- Four of these hold a robot's top plate over its cargo deck, round the cargo bay.
- Clear height between deck and plate: 359 mm. Both are 4 mm aluminium.
- Axes, from the robot's centre line: (±163, −60) and (±80, 155) mm.
- Room from each axis: 15 mm toward the bay, 26 mm outward.
- The plates guide a turning door, so they must stay parallel and must not sway noticeably.
- Worst load: a sideways push of 140 N at the top, at which the loaded robot tips over. That is 35 N on each post.
- One post also carries a cable bundle, in two clips with M5 screws, 60 and 255 mm above the deck. The clips must keep facing the rear.
- Dry, behind the liner.
- 6,000 a year.

A straight member with a fixing at each end and clips along its side is best cut from slotted profile. I take 20 × 20 mm aluminium with 6 mm slots, sawn to 359 mm and anodised. It stays 10 mm from its axis on all sides, inside the room given.

With both ends clamped, 35 N bends it by 35 × 359³ / (12 × 70,000 × 7,500) = 0.26 mm. Even if it stood free at the top, the sway would be 1 mm.

The profile's 5 mm bore is tapped M6, 16 mm deep, at each end, so one screw through each plate holds it. The square end faces set the plates parallel, which makes the sawn length the size to watch.

The slots take nuts for the cable clips at any height. A dowel in the deck can also engage a slot and stop the post from turning, so the clips keep facing the rear.

The model, in FreeCAD:

```python
"""Upper post, drawn on its own axis, with the cargo deck's top at z = 0. CARGO_DECK_Z and TOP_PLATE_Z are the plates' undersides above the floor."""

import FreeCAD as App
import Part
from FreeCAD import Vector

CARGO_DECK_Z = 531
PLATE_T = 4
TOP_PLATE_Z = 894
CARGO_DECK_TOP = CARGO_DECK_Z + PLATE_T
POST_W = 20
POST_BORE = 5
END_THREAD = 16
Z = Vector(0, 0, 1)


def rod(at, way, d, length):
    return Part.makeCylinder(d / 2, length, Vector(*at), way)


def post_section(length):
    """Profile 20 x 20 with four 6 mm T-slots."""
    slot = [(4.4, 3), (7, 5.6), (8.2, 5.6), (8.2, 3.1), (11, 3.1)]
    section = Part.makeBox(POST_W, POST_W, length, Vector(-POST_W / 2, -POST_W / 2, 0))
    corners = [e for e in section.Edges if e.BoundBox.ZLength > length / 2]
    section = section.makeFillet(1.5, corners)
    section = section.cut(rod((0, 0, 0), Z, POST_BORE, length))
    points = [Vector(x, -y, 0) for x, y in slot] + [Vector(x, y, 0) for x, y in reversed(slot)]
    groove = Part.Face(Part.makePolygon(points + points[:1])).extrude(Z * length)
    for i in range(4):
        section = section.cut(groove.rotated(Vector(0, 0, 0), Z, 90 * i))
    return section


length = TOP_PLATE_Z - CARGO_DECK_TOP

part = post_section(length)
part = part.cut(rod((0, 0, 0), Z, 6, END_THREAD))
part = part.cut(rod((0, 0, length), -Z, 6, END_THREAD))

result = part
Part.show(result)
```
